A gauge's pointer must go onto its shaft by finger push, about 10 N, and come off again whenever the fitter resets zero. Design the piece between them.

Distances are from the shaft's front end. The shaft is stainless steel with a 1:20 taper, 1.72 mm across at the end and 1.95 mm across 4.6 mm further back. The pointer is a 0.5 mm aluminium sheet of 0.3 g with a 3.5 mm hole; its back face sits 1.5 mm behind the shaft's end. It must stay square and never turn on your piece.

The dial's front is 3.2 mm behind the shaft's end and has a 7 mm hole. A bearing plate lies 6 mm behind the end, and an insulator 1.5 mm in front of it. If the pointer is held fast, the shaft can deliver 3.3 N mm. Expect -50 to +60 °C indoors, and 20,000 pieces a year.

A fit that holds by push alone and still comes off calls for a taper. The bore matches the shaft at 1:20, from 1.92 mm at the back to 1.72 mm at the front. Its half angle is 1.4°, far below the friction angle, so it locks itself. A push of 10 N gives 10 / (0.025 + 0.1) = 80 N on the taper, which holds 80 x 0.1 x 0.9 = 7 N mm, twice what the shaft delivers.

The bore has the shaft's own size all along, with nothing taken off for tightness, because the taper also sets where the pointer stands. At 1:20 a bore only 0.02 mm smaller stops the hub 0.02 x 20 = 0.4 mm short under a finger's push, and the pointer's back then sits 1.1 mm behind the shaft's end instead of 1.5 mm.

The hub is 4 mm long, for a long grip on the taper. Its 5 mm body reaches back into the dial's hole with 1 mm clear all round, and still stops 2 mm short of the bearing plate.

The body's front is the shoulder that keeps the pointer square. A 3.52 mm seat fits its hole tightly, and the seat's rim is staked over the sheet to 4.1 mm. Inside that rim a 2.8 mm neck leaves just over 0.5 mm of wall round the bore.

The hub is turned from C260 brass, which is ductile enough to stake.

The model, in FreeCAD:

```python
"""Pointer hub. z = 0 is the pointer's back face, 1.5 mm behind the shaft's front end; z runs forward."""

import FreeCAD as App
import Part
from FreeCAD import Vector

TIGHT = 0.02
SEAT_D, NECK_D, NOSE_D, NOSE_TAPER = 3.5, 2.8, 1.72, 1 / 20  # staked seat, and the bore's taper, of the shaft's own size
POINTER_T = 0.5


def revolved(*points):
    """A round body from its half section: (r, z)."""
    half = [Vector(r, 0, z) for r, z in points]
    face = Part.Face(Part.makePolygon(half + half[:1]))
    return face.revolve(Vector(0, 0, 0), Vector(0, 0, 1), 360)


def shaft_section(start, steps, bore=0):
    """The half section of a stepped shaft; each step is (diameter, z where it ends)."""
    starts = [start] + [z for _, z in steps]
    rim = [(d / 2, z) for (d, end), begin in zip(steps, starts) for z in (begin, end)]
    return [(bore / 2, start), *rim, (bore / 2, starts[-1])]


def staked_seat(z, blank):
    """A seat that ends at z, with its rim spread over the sheet or still straight."""
    d = SEAT_D + TIGHT
    return [(d, z + 0.6)] if blank else [(d, z), ((2 * d ** 2 - NECK_D ** 2) ** 0.5, z + 0.3)]


HUB_BACK = -2.5
HUB_FRONT = 1.5


def hub_steps(blank=False):
    return HUB_BACK, [(5, 0), *staked_seat(POINTER_T, blank), (NECK_D, HUB_FRONT)]


blank = False

# pushed onto the taper by a finger, and pulled off again to set the zero
mouth = NOSE_D + NOSE_TAPER * (HUB_FRONT - HUB_BACK)

result = revolved((mouth / 2, HUB_BACK), *shaft_section(*hub_steps(blank))[1:-1], (NOSE_D / 2, HUB_FRONT))
Part.show(result)
```
